A touch panel's nylon case is fastened between two steel arms by a pair of M6 x 25 screws in each, 30 mm apart, which pass through 4 mm of arm and 8 mm of nylon. The thread they need lies in a pocket inside a nylon lug 54 wide and 22 deep, with the screws' line in the middle of that depth; the pocket will be made to fit. Leaning on the panel's edge can pull each screw with 400 N, and nylon creeps under high pressure. There are two pairs to a machine, or 24 pieces a year, in a normal workroom.

The nylon is the weak partner, so the job is to spread the pull. A plain M6 nut bears on about 52 mm², and 400 N would press with 7.7 MPa. One plate for both screws, 45 x 16 mm, bears on about 650 mm² round its clearance holes. Both screws together then press with 800 / 650 = 1.2 MPa.

Tightening adds to this, and it stays on. At a usual 7 N m the two screws would press with about 18 MPa, and the nylon would creep. So they are tightened to 1 N m only. Each then clamps with about 1000 / (0.2 x 6) = 830 N, which is more than the pull, and the nylon bears at most 2 x (830 + 400) / 650 = 3.8 MPa.

The plate also cannot turn in its pocket, so the screws are driven from outside with no spanner behind. The 2 mm corner radii ease it in.

I cut it by laser from 5 mm stainless 304 and tap two M6 holes 30 mm apart. Five millimetres is five full threads. The screw needs 4 + 8 + 5 = 17 mm, so a 25 mm one passes right through. At 45 x 16, the plate leaves 4.5 mm of the lug at each end and 3 mm in front, and lies 3 mm inside the pocket's open back.

CAD program (FreeCAD, mm):

```python
"""Nut plate. Lies in a pocket of the case, and spreads the pull of two screws."""

import FreeCAD as App
import Part
from FreeCAD import Vector

UP = Vector(0, 0, 1)
PANEL_ARM_SCREWS = (110, 140)
NUT_PLATE_L = 45
NUT_PLATE_W = 16
NUT_PLATE_T = 5


def drill(shape, d, starts, way, depth):
    return shape.cut([Part.makeCylinder(d / 2, depth, p, way) for p in starts])


plate = Part.makeBox(NUT_PLATE_L, NUT_PLATE_W, NUT_PLATE_T, Vector(-NUT_PLATE_L / 2, -NUT_PLATE_W / 2, 0))
corners = [e for e in plate.Edges if abs(e.CenterOfMass.z - NUT_PLATE_T / 2) < 1e-6]
plate = plate.makeFillet(2, corners)
plate = drill(plate, 6, [Vector(x - sum(PANEL_ARM_SCREWS) / 2, 0, 0) for x in PANEL_ARM_SCREWS], UP, NUT_PLATE_T)

result = plate
Part.show(result)
```
